Three identical rings, stacked, form the inner wall of a silicon melting furnace. They stand between the heater and the felt insulation and fill 1,155 mm of height.

Inside is a live heater, 900 mm across; stay at least 15 mm from it. Outside is a felt jacket with a 992 mm bore, which hardly grows with heat.

The tray under the stack has a 980 mm rim with a recess in its top, 962 mm across and 16 mm deep, open inward to a 940 mm bore. The roof ring on top has a 980 mm shoulder and below it a rim 960 mm outside, 940 mm inside and 15 mm deep.

The lowest ring carries about 190 kg. The heater runs at up to 1,750 °C in argon and silicon monoxide at 20 mbar. For service the jacket comes off first, then tongs on a hoist grip each ring from outside. We use 300 rings a year.

Each ring fills 1,155 / 3 = 385 mm of the stack and is 385 + 15 = 400 mm tall with its lower rim, 980 mm outside and 940 mm inside. That leaves 20 mm to the heater. Graphite stands the heat and grows about 980 x 4.5e-6 x 1,600 = 7 mm across, inside the 12 mm of play in the jacket.

The ends copy the tray and the roof ring, so the three rings are interchangeable. A 960 mm rim, 15 mm deep, drops into a recess 962 mm across and 16 mm deep. The 1 mm left below makes the outer shoulder carry the weight: 1,860 N / 27,500 mm² = 0.07 MPa. The step also leaves no straight path for radiation through the joint.

The tong groove is 25 mm high and 5 mm deep, and starts 50 mm below the top. There it leaves 15 mm of wall. Beside the recess, where the wall is 9 mm, it would leave only 4.

I turn the rings from hollow billets, which saves cutting out the core, then purify and bake them.

The part in OpenSCAD (millimetres):

```openscad
// Liner.

$fn = 360;

BASE_H = 100;
BODY_H = 1500;
SHAFT_OUT = 390;
TAPER_L = 105;
STEP_D = 980;
PLAY = 1;  // in height, left below a rim in its recess
LOOSE = 2;  // on the diameter, round felt and at the hot rims
// groove for tongs round tray, liners and susceptor
GRIP_H = 25;
GRIP_DEEP = 5;
GRIP_DOWN = 50;
// rings with stepped rims
LINERS = 3;
LINER_BORE = 940;
RIM_D = 960;
RIM_H = 15;
RING_T = 15;
COVER_FELT_H = 70;
// the felt keeps tray and liners off the cold base
BASE_FLOOR = 30;
FELT_H = 100;
TRAY_H = 230;
BASE_Z = TAPER_L + SHAFT_OUT;
BODY_Z = BASE_Z + BASE_H;
TRAY_Z = BASE_Z + BASE_FLOOR + FELT_H;
LINER_Z = TRAY_Z + TRAY_H;
RING_Z = BODY_Z + BODY_H - COVER_FELT_H - RING_T;
LINER_H = (RING_Z - LINER_Z) / LINERS;
eps = 0.1;

// Top of an outside line [r, z], with its groove for tongs.
function gripped(diameter, top) =
    let (r = diameter / 2, z = top - GRIP_DOWN)
    [[r, z - GRIP_H], [r - GRIP_DEEP, z - GRIP_H], [r - GRIP_DEEP, z], [r, z], [r, top]];

LINER_OUTSIDE = concat(
    [[RIM_D / 2, -RIM_H], [RIM_D / 2, 0], [STEP_D / 2, 0]],
    gripped(STEP_D, LINER_H)
);

// Face between the axis and a rising line of [r, z] points.
module half_section(points) {
    polygon(concat(
        [[0, points[0][1]]],
        points,
        [[0, points[len(points) - 1][1]]]
    ));
}

module liner() {
    difference() {
        rotate_extrude() half_section(LINER_OUTSIDE);
        translate([0, 0, -RIM_H - eps])
            cylinder(h = LINER_H + RIM_H + 2 * eps, d = LINER_BORE);
        translate([0, 0, LINER_H - RIM_H - PLAY])
            cylinder(h = RIM_H + PLAY + eps, d = RIM_D + LOOSE);
    }
}

liner();
```
